What the door latch of a wire feeder hooks onto. The case is thin painted steel, and the part stands on its floor.

Heights are from the floor's inner face, depths inward from the closed door's inner face, in mm.

- The latch's bolt is 15 wide and points down. Its tip is at height 31, and the side that pulls toward the door is at depth 6.3.
- The handle lifts the bolt 7.5. The bolt has a ramp, so the door can be slammed.
- The latch body starts at height 38.5. Below that, its collar reaches 1.5 deep.
- Somebody tugging at the locked door pulls with 100 N.
- The floor is free for 30 behind the bolt's line.

One per feeder, 400 a year.

A folded angle is the simplest hook: a foot to weld and an upright edge for the bolt. It is laser cut from 3 mm DC01 and folded once.

The upright is 36.5 mm high. The bolt therefore bites 5.5 mm, clears the edge by 2 mm when lifted, and the latch body stays 2 mm above it. Its outer face stands 3 mm inside the door, 1.5 mm clear of the latch's collar. With 3 mm of thickness, that leaves the bolt 0.3 mm of play. A fold that is 1° out moves the upper edge by 36.5 × tan 1° = 0.6 mm, twice that play, and paint takes some too. So the keeper is set for welding by its upper edge, not by its foot: against a gauge that stands for the closed door's bolt, and leaves the 0.3 mm and the thickness of the paint.

The 20 mm foot points inward, away from the door, where there is room to weld it. At 30 mm wide the upright gives the bolt 7.5 mm to spare at each side. A 100 N tug at its top gives 3,650 / 45 = 81 MPa at the bend, within what DC01 bears.

The model, in OpenSCAD:

```openscad
/*
Keeper. z is the height above the floor's inner face; x runs from the foot's inner end toward the door, whose inner face is at x = 23.

FEEDER_Z and KEEPER_TOP are heights on the robot, where the floor's inner face is at 137.5.
*/

$fn = 96;

FEEDER_Z = [136, 340];
FEEDER_SHEET = 1.5;
KEEPER = [30, 20, 3];
KEEPER_TOP = 174;

wide = KEEPER[0];
foot = KEEPER[1];
t = KEEPER[2];
height = KEEPER_TOP - FEEDER_Z[0] - FEEDER_SHEET;
corner_r = 2;
eps = 0.01;

// The area within the bend, d in from the outside face and e past the ends of the legs.
module within(d, e) {
    hull() {
        polygon([[-e, d], [foot - d, height + e], [-e, height + e]]);
        translate([foot - 2 * t, 2 * t]) circle(r = 2 * t - d);
    }
}

// Legs are measured to the corners of the outside face; inside radius t.
module profile() {
    difference() {
        within(0, 0);
        within(t, eps);
    }
}

// The outline of a leg, its two corners at the free end rounded.
module leg(length) {
    hull() {
        translate([-wide / 2, -eps]) square([wide, eps]);
        for (side = [-1, 1])
            translate([side * (wide / 2 - corner_r), length - corner_r]) circle(r = corner_r);
    }
}

intersection() {
    rotate([90, 0, 0]) linear_extrude(wide, center = true) profile();

    // foot
    translate([foot, 0, -eps]) rotate([0, 0, 90])
        linear_extrude(height + 2 * eps) leg(foot);

    // upright
    translate([-eps, 0, 0]) rotate([90, 0, 90])
        linear_extrude(foot + 2 * eps) leg(height);
}
```
